- Supports the user's hoses where they cross a robot's turntable toward the foot of its arm.
- Fixing place: a machined pad, 60 x 44 mm, near the table's edge, with four M6 threads at ±8 mm inward and ±20 mm sideways from their centre (the datum), which lies 6 mm outward of the pad's own.
- Going inward, the table rises to 20 mm above the pad from about 80 mm on, and to 43 mm from about 165 mm on.
- The hoses need a flat support, wide enough for straps, to at least 180 mm inward and clear of both steps.
- The moving arm sweeps past 80 mm above the pad.
- Farther on, saddles hold the hoses in a bundle of up to 44 mm.
- Allow 100 N at the far end, for hoses and hands.
- It turns with the table; dust and splashes. 300 needed a year.

A strip with two bends reaches over both steps, so it is laser-cut from 4 mm S355, bent twice and powder-coated. Nothing is welded.

The foot lies on the pad with four 6.6 mm holes. At 30 mm inward the strip turns up, then inward again. The shelf's underside is 55 mm above the pad: 12 over the higher step, with its top still 21 below the arm's sweep. It runs to 190 mm.

Straight inward from the pad, those 21 mm are too few for the hoses. A round bundle of 44 mm would stand 23 mm into the arm's sweep and be struck, and no height of shelf cures that, since only 37 mm lie between the higher step and the sweep. But the sweep is an arc: the arm's lowest part turns at a radius of 222.3 mm about an axis 270 mm above the pad and 148 mm in front of the datum. It comes down to about 80 mm at the pad's front edge and rises toward the robot's rear.

So the shelf is set 40 mm toward the rear, which is to the right as one looks inward. The middle of a bundle on it lies 188 mm behind that axis and 189 mm below, so √(188² + 189²) = 266.6 mm away. That leaves 266.6 - 222.3 - 22 = 22 mm for straps and play, and still 16 if the bundle slips to the shelf's front edge.

The strip is 100 wide, and 60 of its foot lie on the pad. From 60 mm inward on, the front 40 are cut away, so that straps can't draw the hoses forward into the sweep. The shelf that remains is 60 wide. The foot leaves the pad where the first bend begins, at 22 mm. 100 N at the end acts 168 mm from there, which gives 16.8 N m and 16,800 / (60 x 4² / 6) = 105 MPa. At the shelf's rear corner the load also stands 70 mm aside and twists the sheet with 7 N m, or 3 x 7,000 / (60 x 4²) = 22 MPa. Together that makes √(105² + 3 x 22²) = 112 MPa, well under the steel's 355.

Both bends have an inside radius of 4 mm, equal to the sheet, and the outline's corners are rounded to R6 so that they don't cut hoses or hands. The shelf has no holes; straps go round it wherever the user wants them. It lies 32 mm over a grease plug of the turntable. To open that, take out the four screws and swing the bracket aside with its hoses.

The model, in CadQuery:

```python
"""Hose bracket."""

import cadquery as cq

CLEARANCE = {3: 3.4, 4: 4.5, 5: 5.5, 6: 6.6, 8: 9, 10: 11, 12: 13.5, 16: 17.5}      # ISO 273
SHEET = 4                           # thickness; bent to an inside radius of the same
BRACKET_WIDTH = 60                  # of the pad, and of the shelf
SHELF_ASIDE, SHELF_START = 40, 60   # the shelf is set toward the robot's rear (-y), where the arm's sweep is higher; inward from here its front is cut away
BRACKET_FOOT = 325
BRACKET_TOP = 384


COVER_CORNER = 6
BRACKET_LEGS = ((-18, 0), (30, 0), (30, BRACKET_TOP - BRACKET_FOOT - SHEET), (190, BRACKET_TOP - BRACKET_FOOT - SHEET))

(foot_end, _), (wall, _), (_, shelf), (shelf_end, _) = BRACKET_LEGS
inside, outside = SHEET, 2 * SHEET      # bend radii

bracket = (
    cq.Workplane("XZ", origin=(0, BRACKET_WIDTH / 2, 0))
    .moveTo(foot_end, 0)
    .lineTo(wall - outside, 0)
    .tangentArcPoint((outside, outside))
    .lineTo(wall, shelf - inside)
    .tangentArcPoint((inside, inside))
    .lineTo(shelf_end, shelf)
    .lineTo(shelf_end, shelf + SHEET)
    .lineTo(wall + inside, shelf + SHEET)
    .tangentArcPoint((-outside, -outside))
    .lineTo(wall - SHEET, outside)
    .tangentArcPoint((-inside, -inside))
    .lineTo(foot_end, SHEET)
    .close()
    .extrude(BRACKET_WIDTH + SHELF_ASIDE)
)

# no hoses here, under the low part of the sweep
front = cq.Workplane(
    origin=(SHELF_START, BRACKET_WIDTH / 2 - SHELF_ASIDE, BRACKET_TOP - BRACKET_FOOT - 10)
).box(200, SHELF_ASIDE + 1, 20, centered=False)
bracket = bracket.cut(front)

# foot, cut-away and shelf
bracket = bracket.edges("|Z").filter(lambda e: e.Length() < 2 * SHEET).fillet(COVER_CORNER)

holes = cq.Workplane("XY").rarray(16, 40, 2, 2).circle(CLEARANCE[6] / 2).extrude(6, both=True)
result = bracket.cut(holes)
```
